Design the dark chamber of a gel camera cabinet, 1,000 a year, at most 10 kg, for rooms at 10 to 40 °C. Taking x from the middle, y from its front and z from the bench, it stands at z 75 over 7.1 mm posts at (±178, 40/240) and a 25 mm gland at (70, 215), and takes a front frame with a 2.2 mm sealing rib (x ±208 from z 145 to 545, ±178 at 645), M4 screws at (±228, 215) and (±150, 125), and 5.5 mm screws at (±222, 305/400/495), (±207, 588) and (±115, 660). The roof, at z 771, carries a 40 N camera head (M5 screws at (±70, 37/167), lens on y 95, filter shaft at x 75) and lugs at (±116, 20); inside go lamp bars at (±250, 440), held by M4 screws at (±238.7, 451.3) and (±261.3, 428.7), and a drawer carrier 389 mm wide; a keypad lead passes the front through a 20 mm grommet at (240, 350), and leads run down the back.

Weight and shape choose the process. About 1.2 m² of wall in 5 mm HDPE weighs 1.2 x 5 x 0.95 = 5.7 kg; in 1.5 mm steel it would be 14 kg, over the limit. The lamps need a chamber about 550 mm wide inside, but the mouth is 398 mm, so no solid core could come out. Rotational moulding needs none, and lays a beige skin over carbon black for darkness. Edges are well rounded to keep the wall even.

The mouth passes the 389 mm drawer carrier. Round it, a groove 9.5 mm wide and 2 mm deep grips a 10 mm foam strip for the frame's rib. In the floor, a 7.5 mm hole and a slot locate the shell on the front posts; the rear ones are 10 mm, because 200 mm of HDPE grows 200 x 30 K x 0.00015 = 0.9 mm front to back. Across, a front pair of round holes would be too tight: the 356 mm between the posts grows 356 x 30 K x 0.00015 = 1.6 mm, and two 7.5 mm holes on 7.1 mm posts take up only 0.8 mm, so the floor would bind by the other 0.8 mm. The front hole at x -178 is therefore a slot 7.5 mm wide and 10 mm long, set across the shell, which gives 10 - 7.1 = 2.9 mm for the 1.6 mm; the one at x 178, nearer the gland, stays round and holds the shell sideways. The roof's 122 x 64 mm hatch sits 29 mm off centre to take in both lens and filter shaft. A channel 12 mm deep takes the leads down the back.

The model, in build123d:

```python
"""Housing."""

from build123d import *

def pairs(x, *others):
    """Places on both sides of the middle."""
    return [(side * x, other) for other in others for side in (-1, 1)]


M4 = 4.5
INSERT = {4: 7, 5: 8}  # holes of flanged inserts
AXIS_Y = 95  # the optical axis
PLINTH_TOP = 75
BACK_Y = 360
SHELL, TOP_Z, EDGE_R = 5, 771, 9
HOUSING = ((220, PLINTH_TOP, 16, 1.7), (272, 323, 3, 1.7), (286, 331, 11, 1.7), (299, 420, 160, 4), (210, 623, 11, 5.5), (194, 629, 3, 5), (128, TOP_Z, 16, 0))
KNEE_Z, KNEE_R, RIDGE_Y = 600, 80, 212  # the back leans forward from the knee to the top
LEAN = ((BACK_Y, 0), (BACK_Y, KNEE_Z), (2 * RIDGE_Y - BACK_Y, 2 * TOP_Z - KNEE_Z))
CHANNEL_R, CHANNEL_DEEP = 24, 12
COLLAR = ((208, 145, 16), (208, 545, 16), (178, 645, 16))  # the bezel's light seal on the housing
GASKET_GROOVE = (9.5, 2)
MOUTH_IN = 9
GROMMET_D, FRONT_GROMMET = 20, (240, 350)
FLOOR_GLAND, FLOOR_GLAND_D = (70, 215), 25  # the one way down into the plinth, sealed and raised off the floor
LUG_X = 116
LUG_SCREW_Y = 20
HATCH = (122, 64)
HATCH_X = 29
EPI_AT = (250, 440)
EPI_TILT = 45
EPI_PITCH = 32
BOW_X = 320  # more than half the housing's width
BEZEL_SCREWS = pairs(228, 215) + pairs(150, 125)
COLLAR_SCREWS = pairs(222, 305, 400, 495) + pairs(207, 588) + pairs(115, 660)  # from inside, they draw the housing onto the collar's seal
COLLAR_HOLE = 9
CRADLE_SCREWS = pairs(178, 40, 240)
PLATE_BACK = 7
PLATE_SCREWS = pairs(70, PLATE_BACK - 65, PLATE_BACK + 65)


def upright(y):
    """A sketch plane across the product at depth y: (x, z), facing the user."""
    return Plane.XZ.offset(-y)


def holes(plane, points, d, depth):
    """Round holes that reach depth to both sides of a plane."""
    with BuildPart() as p:
        with Locations(plane), Locations(*points):
            Cylinder(d / 2, 2 * depth)
    return p.part


def rounded(corners, both=False):
    """A polygon from corners (x, y, radius); both: with their mirror images."""
    corners = [*corners, *[(-x, y, r) for x, y, r in corners[::-1] if both]]
    with BuildSketch() as s:
        Polygon(*[c[:2] for c in corners], align=None)
        for x, y, r in corners:
            if r:
                fillet(s.vertices().sort_by_distance((x, y))[0], r)
    return s.sketch.face()


def grown(face, by):
    return offset(face, by, kind=Kind.INTERSECTION, mode=Mode.PRIVATE).face() if by else face


def frame(x, z, width, height, out=0, radius=6):
    """A rounded rectangle, grown by out."""
    return rounded([(x + a * (width / 2 + out), z + b * (height / 2 + out), radius + out) for a, b in ((-1, -1), (1, -1), (1, 1), (-1, 1))])


def collar():
    return rounded(COLLAR, both=True)


def before_back(inset, reach, front=0):
    """All that lies an inset before the leaning back, out to reach on both sides."""
    with BuildPart() as p:
        with BuildSketch(Plane.YZ):
            add(grown(rounded([(front, 0, 0), (*LEAN[0], 0), (*LEAN[1], KNEE_R), (*LEAN[2], 0), (front, LEAN[2][1], 0)]), -inset))
        extrude(amount=reach, both=True)
    return p.part


def housing_body(inset):
    """The housing's outside; with an inset, the room in it."""
    with BuildPart() as p:
        with BuildSketch(upright(0)):
            add(grown(rounded([(x, z, 0) for x, z, *_ in HOUSING], both=True), -inset))
        extrude(amount=-BACK_Y)
        for a, b in zip(HOUSING, HOUSING[1:]):
            sides = [p.faces().sort_by_distance((x, 10, z))[0] for x, z in pairs((a[0] + b[0]) / 2 - inset, (a[1] + b[1]) / 2)]
            draft(sides, upright(0), a[3])
        for x, z, radius, _ in HOUSING:
            hollow = radius < SHELL
            ribs = [e for e in p.edges().filter_by(GeomType.LINE) if abs((e @ 0).Y - (e @ 1).Y) > 100]
            ribs = [min(ribs, key=lambda e: e.distance_to((u, 0, v))) for u, v in pairs(x, z)]
            fillet(ribs, radius + inset if hollow else radius - inset)
        add(before_back(inset, BOW_X + 20), mode=Mode.INTERSECT)
        with BuildLine(Plane.YZ) as path:
            FilletPolyline(*LEAN, radius=KNEE_R)
        with BuildSketch(Plane.XY), Locations((0, BACK_Y + CHANNEL_R - CHANNEL_DEEP)):
            Circle(CHANNEL_R + inset)
        sweep(path=path.wire(), mode=Mode.SUBTRACT)
        fillet([e for e in p.edges() if sharp(p.part, e)], EDGE_R - inset)
    return p.part


def sharp(part, edge):
    """Whether the faces at an edge meet at an angle."""
    normals = [f.normal_at(edge @ 0.5) for f in part.faces() if edge in f.edges()]
    return normals[0].get_angle(normals[-1]) > 5


def epi_place(side):
    return Pos(side * EPI_AT[0], SHELL, EPI_AT[1]) * Rot(0, side * EPI_TILT, 0)


EPI_SCREWS = [((at := (epi_place(side) * Pos(end * EPI_PITCH / 2, 0, 0)).position).X, at.Z) for side in (-1, 1) for end in (-1, 1)]
FRONT_HOLES = ((BEZEL_SCREWS, INSERT[4]), (COLLAR_SCREWS, COLLAR_HOLE), (EPI_SCREWS, M4), ([FRONT_GROMMET], GROMMET_D))
TOP_HOLES = (([(x, AXIS_Y + y) for x, y in PLATE_SCREWS], INSERT[5]), (pairs(LUG_X, LUG_SCREW_Y), M4))
FLOOR_HOLES = ((CRADLE_SCREWS[1:2], 7.5), (CRADLE_SCREWS[2:], 10), ([FLOOR_GLAND], FLOOR_GLAND_D))  # the front posts locate the housing, the rear ones let it grow
POST_SLOT = (10, 7.5)  # on the front post at x -178: lets the floor grow across


def hatch(out=0):
    """The hatch about the optical axis, grown by out."""
    return frame(HATCH_X, 0, *HATCH, out, radius=24)


with BuildPart() as p:
    add(housing_body(0))
    add(housing_body(SHELL), mode=Mode.SUBTRACT)
    with BuildSketch(upright(0)):
        add(grown(collar(), -MOUTH_IN))
    extrude(amount=-SHELL, mode=Mode.SUBTRACT)
    with BuildSketch(upright(0)):
        add(grown(collar(), GASKET_GROOVE[0] / 2))
        add(grown(collar(), -GASKET_GROOVE[0] / 2), mode=Mode.SUBTRACT)
    extrude(amount=-GASKET_GROOVE[1], mode=Mode.SUBTRACT)
    with BuildSketch(Plane.XY.offset(TOP_Z)), Locations((0, AXIS_Y)):
        add(hatch())
    extrude(amount=-SHELL, mode=Mode.SUBTRACT)
    for plane, rows in ((upright(0), FRONT_HOLES), (Plane.XY.offset(TOP_Z), TOP_HOLES), (Plane.XY.offset(PLINTH_TOP), FLOOR_HOLES)):
        add([holes(plane, points, d, SHELL + 0.5) for points, d in rows], mode=Mode.SUBTRACT)
    with BuildSketch(Plane.XY.offset(PLINTH_TOP)), Locations(CRADLE_SCREWS[0]):
        SlotOverall(*POST_SLOT)
    extrude(amount=SHELL + 0.5, both=True, mode=Mode.SUBTRACT)

result = p.part
```
